A robot backs up to a dock, and two of these pieces take 20 A at 48 V from its sprung plungers; 120 are needed a year. The plungers are 12 mm across and 64 mm apart, and the robot parks within 15 mm sideways and 5 mm in height. Each piece sits on the face of a plastic block 36 mm high, centred on its plunger, and may be let into it by up to 2 mm. There it rests on a copper sleeve, 10 mm outside, whose end lies 2 mm below the block's face. An M6 screw comes through the sleeve from behind, reaches 7 mm past its end, and must not touch the plunger. A plunger must never bridge both pieces.

The contact must be large enough to be hit, and small enough to stay apart from its twin. Sideways it needs 12 + 2 × 15 = 42 mm, and in height 12 + 2 × 5 = 22 mm. I make it 50 × 24 mm. At 64 mm pitch that leaves a 14 mm gap, wider than a plunger.

Copper carries the 20 A with ease; silver plating keeps the touching face from building up a resistive oxide. The outline, with 4 mm corners, is laser-cut from 8 mm plate, which needs no tool.

The thickness comes from the screw. It reaches 7 mm into the M6 thread in the middle, so 8 mm keeps its tip 1 mm below the face. Let in by 2 mm, the piece cannot turn on its single screw, and it still stands 6 mm proud of the plastic. The thread is open at the front, but a 12 mm plunger spans its 6 mm hole.

The part in FreeCAD (millimetres):

```python
"""Charging contact."""

import FreeCAD as App
import Part
from FreeCAD import Vector

CHARGE_CONTACT = (50, 24, 8)


def bore(shape, points, diameter, z0, z1):
    """Flat-ended holes between two levels, cut from the shape."""
    for x, y in points:
        shape = shape.cut(Part.makeCylinder(diameter / 2, abs(z1 - z0), Vector(x, y, min(z0, z1))))
    return shape


def make_charging_contact():
    length, width, height = CHARGE_CONTACT
    contact = Part.makeBox(length, width, height, Vector(-length / 2, -width / 2, 0))
    corners = [
        e for e in contact.Edges
        if abs(e.Vertexes[0].Z - e.Vertexes[1].Z) > height / 2
    ]
    contact = contact.makeFillet(4, corners)
    return bore(contact, [(0, 0)], 6, 0, height)


result = make_charging_contact()
Part.show(result)
```
